Design the piston for a double-acting cylinder: 12 mm anodised bore, 8 mm stroke, 8 bar. It works a gripper through a 6 mm rod, which ends in an M4 stud 7.5 mm long. Take the rod's end shoulder as datum, with the piston above it.

It must carry these bought rings: a piston seal 12 × 8 × 1.4, a slit guide ring 12 × 10 × 1.6, a magnet 11 × 6 × 2 for the position sensor, and a cushion 6 × 10 × 1 at each end. The lower cushion sits round the rod, just under the datum. The upper cap stops the upper cushion; inside that, a 7.5 mm hole 9 mm deep is free. Air must not leak from one side to the other, and the bore's coating must not be scratched. The largest force is 87 N. It has to be screwed on from the free end. 1,500 a year.

To spare the anodised bore, the metal never touches it: the body is 11.7 mm in diameter, and the guide ring carries it with 0.15 mm of air all round. That lets me use plain 6061, turned from both ends.

The body is 6 mm long. It has two grooves 1.7 mm wide, one cut to 8 mm for the seal and one to 10 mm for the guide ring, with 0.8 mm of metal between them. A nose 7 mm long and just under 6 mm thick takes the magnet and the upper cushion. Its last 4 mm enter the cap's free hole.

The M4 thread runs 8.6 mm up into the nose, so the stud fits inside. The hole stays blind, with 2.2 mm of solid metal above the drill, so no air can pass along the thread. A slot 1 mm wide in the nose takes the driver.

The model, in FreeCAD:

```python
"""Piston."""

import FreeCAD as App
import Part
from FreeCAD import Vector

LEAD_IN = 0.3                                   # chamfer on bores, spigots and shaft ends
PLAY = 0.04                                     # running and locating fits, taken off the shaft
PITCH = {2: 0.4, 2.5: 0.45, 3: 0.5, 4: 0.7, 5: 0.8, 18: 0.75}
BORE = 12
ROD_D = 6
PISTON_GROOVE = 8
PISTON_GROOVE_W = 1.7
GUIDE_RING_GROOVE = 10
PISTON_D, PISTON_H, PISTON_LAND, PISTON_THREAD, DRIVER_SLOT = 11.7, 6, 0.9, 8.6, (1, 0.8)
PISTON_NOSE_H = 7
PISTON_GROOVES = [(PISTON_GROOVE, PISTON_LAND), (GUIDE_RING_GROOVE, PISTON_H - PISTON_LAND - PISTON_GROOVE_W)]
UP, DOWN = Vector(0, 0, 1), Vector(0, 0, -1)


def drilled_depth(d, depth):
    return depth + 2 * PITCH[d]


def tapped_hole(base, direction, d, depth):
    thread = Part.makeCylinder(d / 2, depth, base, direction)
    drill = Part.makeCylinder((d - PITCH[d]) / 2, drilled_depth(d, depth), base, direction)
    return thread.fuse(drill)


def spigot(base, direction, d, height, lead_in=LEAD_IN):
    shaft = Part.makeCylinder(d / 2, height - lead_in, base, direction)
    tip = Part.makeCone(d / 2, d / 2 - lead_in, lead_in, base + direction * (height - lead_in), direction)
    return shaft.fuse(tip)


top = PISTON_H + PISTON_NOSE_H
middle = Vector(0, 0, PISTON_H / 2)
piston = spigot(middle, UP, PISTON_D, PISTON_H / 2).fuse(spigot(middle, DOWN, PISTON_D, PISTON_H / 2))
piston = piston.removeSplitter()

for root, z in PISTON_GROOVES:
    ring = Part.makeCylinder(BORE / 2, PISTON_GROOVE_W, Vector(0, 0, z))
    ring = ring.cut(Part.makeCylinder(root / 2, PISTON_GROOVE_W, Vector(0, 0, z)))
    piston = piston.cut(ring)

piston = piston.fuse(spigot(Vector(0, 0, PISTON_H), UP, ROD_D - PLAY, PISTON_NOSE_H, 0.2))
piston = piston.cut(tapped_hole(Vector(0, 0, 0), UP, 4, PISTON_THREAD))

slot_w, slot_depth = DRIVER_SLOT
piston = piston.cut(Part.makeBox(PISTON_D, slot_w, slot_depth,
                                 Vector(-PISTON_D / 2, -slot_w / 2, top - slot_depth)))

result = piston.removeSplitter()
Part.show(result)
```
